- Purpose: shows the user where a speed dial stands.
- Lies in a flat seat of a plastic housing, 80.6 x 46.6 mm with 4 mm corners. Datum: the middle of the seat, x to the right.
- Dial: 32 mm across, on a shaft at (-14, 0), its underside 1.6 mm above the seat.
- The shaft's panel nut, 10 mm across flats and 2 mm high, bears on the housing itself.
- The dial sweeps 270 degrees, from 225 degrees clockwise to -45 degrees, counted from the x axis.
- The marks must survive years of wiping with ethanol.
- No load beyond a finger's touch.
- Quantity: 3,000 a year.

PET sheet 0.8 mm thick resists ethanol and leaves 0.8 mm under the dial. A laser cuts the outline and engraves the marks in one run, so 3,000 a year need neither a cutting die nor a printing screen.

The panel is 80 x 46 with 3.7 mm corners, 0.3 mm free all round in its seat, and is glued down.

A 35 mm hole surrounds the dial with 1.5 mm of gap. It also lets the panel nut clamp on the housing instead of on the sheet.

Ten marks, 30 degrees apart, divide the sweep into nine steps. They run from 19 to 21.5 mm radius, just outside the dial and at least 2 mm inside the panel's long edges. Each is 0.2 wide and 0.3 deep. Being engraved, they cannot be wiped off as a surface print could.

CAD program (build123d, mm):

```python
"""Scale panel."""

from build123d import *

CUT = Mode.SUBTRACT
PANEL_SIZE = (80, 46)
PANEL_T = 0.8
DIAL_X = -14
DIAL_D = 32
DIAL_SWEEP = 270
DIAL_AT = 195


def pad(at, size, height, draft=0, r=0, mode=Mode.ADD):
    """A rectangular feature that stands on the location at, or hangs under it if its height is negative."""
    with BuildSketch(Plane(at)) as outline:
        RectangleRounded(*size, r) if r else Rectangle(*size)
    extrude(outline.sketch, height, taper=draft, mode=mode)


DIAL_TICKS = [DIAL_AT + DIAL_SWEEP / 9 - k * DIAL_SWEEP / 9 for k in range(10)]
TICK_R = (DIAL_D / 2 + 3, DIAL_D / 2 + 5.5)


def scale_blank():
    with BuildSketch() as blank:
        RectangleRounded(*PANEL_SIZE, 3.7)
        with Locations((DIAL_X, 0)):
            Circle(DIAL_D / 2 + 1.5, mode=CUT)
    return blank.sketch


with BuildPart() as panel:
    extrude(scale_blank(), PANEL_T)
    for angle in DIAL_TICKS:
        pad(Pos(DIAL_X, 0, PANEL_T) * Rot(0, 0, angle) * Pos(sum(TICK_R) / 2, 0), (TICK_R[1] - TICK_R[0], 0.2), -0.3, mode=CUT)

result = panel.part
```
